Inside the recoil spring of a crawler's track tensioner, this part keeps the front half of the coil in line and lets a screw hold the spring compressed. The datum is the rear face of a steel yoke plate, 20 mm thick, with a 32 mm hole; the spring bears on that face, is 45 mm across inside and is held at a length of 305 mm. From its far end a sleeve 43 mm across reaches back to 160 mm from the datum. An M16 × 60 socket screw, put in from the front through the yoke, runs into that sleeve and holds 14.5 kN; its head is 24 mm across. When a stone is caught, yoke and part move 20 mm toward the sleeve and must then stop against it. The yearly need is 120, for use in damp and dirt.

This has to be guide, screw seat and end stop in one, so I make it a hollow rod, turned from S235 bright bar.

It is 43 mm across, 1 mm clear of the spring all round, and 140 mm long: 20 mm short of the sleeve, which is the recoil. At the end of that travel the two meet face to face.

A 25 mm bore lets the screw's head slide back as the spring gives. At the free end a lip 12 mm thick, with a 17 mm hole, holds the head. Under 14.5 kN the head presses on it with 64 MPa, and the lip's shear is about 15. The screw then still reaches 28 mm into the sleeve.

At the other end a spigot, 31.6 mm across and 16 long, enters the yoke plate. It stops 4 mm below the front face, which leaves a recess for the weld. The screw pulls the rod away from the yoke, so this weld alone carries the 14.5 kN, and tacks won't do: a 3 mm fillet all round, kept clear of the bore, takes it at about 70 MPa, which S235 bears. After welding, yoke and rod are zinc plated against the damp.

The part in OpenSCAD (millimetres):

```openscad
// Guide rod. Centres the spring. It is hollow: the cage screw's head slides in it, and rests on its lip.

$fn = 96;

LEAD_IN = 1;  // chamfer on seats, spigots and shaft ends
RECOIL = 20;  // too little for the track to ride over the teeth
YOKE_T = 20;
SPRING_L = 305;
// rod and sleeve centre the spring over its whole length
ROD_D = 43;
ROD_SPIGOT = 32;
ROD_BORE = 25;
ROD_LIP = 12;
SLEEVE_L = 145;
ROD_L = SPRING_L - SLEEVE_L - RECOIL;  // at full recoil the guide rod meets the seat's sleeve
CAGE_HOLE = 17;

// From the spigot that is welded in the yoke to the free end; the shoulder is at z = 0.
module rod() {
    r = (ROD_SPIGOT - 0.4) / 2;
    bottom = 4 - YOKE_T;
    lip = ROD_L - ROD_LIP;

    rotate_extrude()
        polygon([
            [r - LEAD_IN, bottom],
            [r, bottom + LEAD_IN],
            [r, 0],
            [ROD_D / 2, 0],
            [ROD_D / 2, ROD_L - LEAD_IN],
            [ROD_D / 2 - LEAD_IN, ROD_L],
            [CAGE_HOLE / 2, ROD_L],
            [CAGE_HOLE / 2, lip],
            [ROD_BORE / 2, lip],
            [ROD_BORE / 2, bottom]
        ]);
}

rod();
```
